Once the balls are in a slewing bearing, something has to close the hole they came through. That is this part's job.

The hole is 18 mm across and runs radially through the inner ring, from its bore at 86 mm radius to the raceway's land at 123.5 mm. All radii are from the bearing's axis. The 16 mm balls run on a 125 mm radius, level with the hole's middle, about 19.6 mm apart. A 6 mm pin, parallel to the bearing's axis, crosses the hole's middle at 100 mm radius and must hold the part in place and stop it turning.

The balls have to roll past without a bump; each may carry up to about 3.3 kN on the raceway beside the hole. Nothing may stand into the bore, where cables lie. The race is greased. 300 a year.

A plug can never line up perfectly with a ground raceway, so this one carries no load. Its stretch of groove is cut 0.2 mm deeper than the balls reach. They stand 19.6 mm apart and the hole is 18 mm wide, so only one ball at a time is unloaded there.

The plug is turned from 42CrMo4 bar to 17.97 mm, an easy sliding fit in the hole. It runs from 87 to 122.5 mm radius, which keeps it 1 mm back from the bore and 1 mm under the land. Both ends have a 0.5 mm lead-in.

The groove is milled across the outer end. The 6 mm pin hole lies 13 mm from the inner end and at right angles to the plug, so the pin also keeps the groove in line with the balls' path.

The part in FreeCAD (millimetres):

```python
"""Filling plug. Origin in the middle of its inner end, 87 mm from the bearing's axis; +Z points outward, Y is parallel to that axis."""

import FreeCAD as App
import Part
from FreeCAD import Vector

LEAD_IN = 0.5
SLIP = 0.03                    # off the shaft of a running or locating fit
INNER_PCD = 200
RACE_D = 250
BALL_D = 16
PLUG_PIN_D = 6
PLUG_D, PLUG_FROM, PLUG_TO, PLUG_RELIEF = 18, 87, 122.5, 0.2

part = Part.makeCylinder((PLUG_D - SLIP) / 2, PLUG_TO - PLUG_FROM)
part = part.makeChamfer(LEAD_IN, [e for e in part.Edges if isinstance(e.Curve, Part.Circle)])

# its stretch of raceway is relieved and carries no load
raceway = Part.makeTorus(RACE_D / 2 - PLUG_RELIEF, BALL_D / 2)
raceway.Placement = App.Placement(Vector(0, 0, -PLUG_FROM), App.Rotation(Vector(1, 0, 0), 90))
part = part.cut(raceway)

pin_hole = Part.makeCylinder(PLUG_PIN_D / 2, 2 * PLUG_D,
                             Vector(0, -PLUG_D, INNER_PCD / 2 - PLUG_FROM), Vector(0, 1, 0))
part = part.cut(pin_hole)

result = part
Part.show(result)
```
